A 22 mm gearmotor lies lengthwise in the channel of a small crawler's body and needs a mount that also steadies its bevel pinion. Taking the shaft's axis and the motor's front face as datums, the motor has a 12 x 2 mm boss, M2.5 threads on a 17 mm circle and a 4 mm shaft, and the pinion's hub ends 7.3 mm ahead of the face with a 0.3 mm shim behind it. The channel is 22.8 mm wide with its floor 12 mm below the axis; one wall has countersunk holes for M3 screws 7.5 mm above and below the axis, 3.5 mm ahead of the face, and a circuit board rests 22 mm above the axis with M2.5 screws at ±8.6 mm, also 3.5 mm ahead of the face. Peak torque is 0.8 N m, which puts 102 N on the pinion's teeth at their mean radius of 7.87 mm; the space is dry, and we need 400 a year.

The 102 N on the teeth acts more than 7.3 mm ahead of the motor's face, so the gearbox's own front bearing would see more than that load. I put a 684 ball bearing into the mount's front face, next to the pinion, where it takes side load and thrust. Its seat is 9.02 mm, so the thin outer ring is bonded and not squeezed.

That sets the thickness: 2.2 mm for the motor's boss, a 0.8 mm shoulder and 4 mm of bearing make 7 mm, which with the shim puts the pinion in its place.

It is milled from 6061-T6 flat bar, 22.6 mm wide so that it drops into the channel with 0.2 mm of play, and 34 mm high from floor to board. Two M2.5 screws above and below the shaft hold the motor. One edge is tapped M3 for the wall's screws, 6.2 mm deep, which stops short of the motor screws. The top edge is tapped M2.5, so the same piece carries the board.

The part in build123d (millimetres):

```python
"""Motor bracket. The motor's face lies on z = 0 and its shaft on the z axis; y is up, and the edge at -x is screwed to the wall."""

from build123d import *

PITCH = {2: 0.4, 2.5: 0.45, 3: 0.5, 4: 0.7, 8: 1}
CLEARANCE = {2.5: 2.9, 3: 3.4, 4: 4.5}
RUN_OUT = 2  # pitches of drilled hole under a blind thread
SMALL = 2.5
MEDIUM = 3
SMALL_THREAD_DEPTH = 5.3
LEAD_IN = 0.3
AXLE_Z = 33
LEDGE_Z = 55  # the control board lies here
CHANNEL_W = 22.8
CHANNEL_Z = 21
BEARING = (4, 9, 4)  # 684: bore, outside, width
BEARING_SEAT = BEARING[1] + 0.02  # the thin outer ring is bonded in retaining compound, which leaves the balls their play; the motor's shaft is a push fit
WEB_HOLE_D = 7.5
BRACKET_T, BRACKET_PLAY, MOTOR_BOSS_PLAY = 7, 0.2, 0.1
MOTOR_BOSS_D = 12
MOTOR_BOSS_H = 2
MOTOR_PCD = 17
BOSS_SEAT_DEPTH = MOTOR_BOSS_H + 0.2
BRACKET_SCREW_Z, BRACKET_THREAD_DEPTH = 7.5, 6.2
BOARD_SCREW_Y = 8.6
DOWN = (Align.CENTER, Align.CENTER, Align.MAX)
UNDERSIDE = Rot(180, 0, 0)


def tap_drill(size):
    return size - PITCH[size]


def drill_depth(size, thread_depth):
    return thread_depth + RUN_OUT * PITCH[size]


def tapped_hole(size, depth):
    """A blind thread and its drilled run-out, at the current locations."""
    Cylinder(size / 2, depth, align=DOWN, mode=Mode.SUBTRACT)
    Cylinder(tap_drill(size) / 2, drill_depth(size, depth), align=DOWN, mode=Mode.SUBTRACT)


def lead_in(diameter, size=LEAD_IN):
    """A 45 degree chamfer at the mouth of a bore, at the current locations."""
    Cone(diameter / 2 - 3 * size, diameter / 2 + size, 4 * size, align=DOWN, mode=Mode.SUBTRACT)


with BuildPart() as bracket:
    with Locations((-CHANNEL_W / 2, CHANNEL_Z - AXLE_Z)):
        Box(CHANNEL_W - BRACKET_PLAY, LEDGE_Z - CHANNEL_Z, BRACKET_T, align=Align.MIN)
    chamfer(bracket.edges().filter_by(Axis.Z).group_by(Axis.Y)[0], 2 * LEAD_IN)
    Hole(WEB_HOLE_D / 2)
    Hole((MOTOR_BOSS_D + MOTOR_BOSS_PLAY) / 2, BOSS_SEAT_DEPTH)
    with Locations((0, 0, BRACKET_T)):  # a 684 takes the pinion's side load and thrust
        Cylinder(BEARING_SEAT / 2, BEARING[2], align=DOWN, mode=Mode.SUBTRACT)
        lead_in(BEARING[1])
    with Locations(UNDERSIDE):
        lead_in(MOTOR_BOSS_D + MOTOR_BOSS_PLAY)
    with PolarLocations(MOTOR_PCD / 2, 2, 90):
        Hole(CLEARANCE[SMALL] / 2)
    with Locations(*[Location((-CHANNEL_W / 2, s * BRACKET_SCREW_Z, BRACKET_T / 2), (0, -90, 0)) for s in (-1, 1)]):
        tapped_hole(MEDIUM, BRACKET_THREAD_DEPTH)
    with Locations(*[Location((s * BOARD_SCREW_Y, LEDGE_Z - AXLE_Z, BRACKET_T / 2), (-90, 0, 0)) for s in (-1, 1)]):
        tapped_hole(SMALL, SMALL_THREAD_DEPTH)

result = bracket.part
```
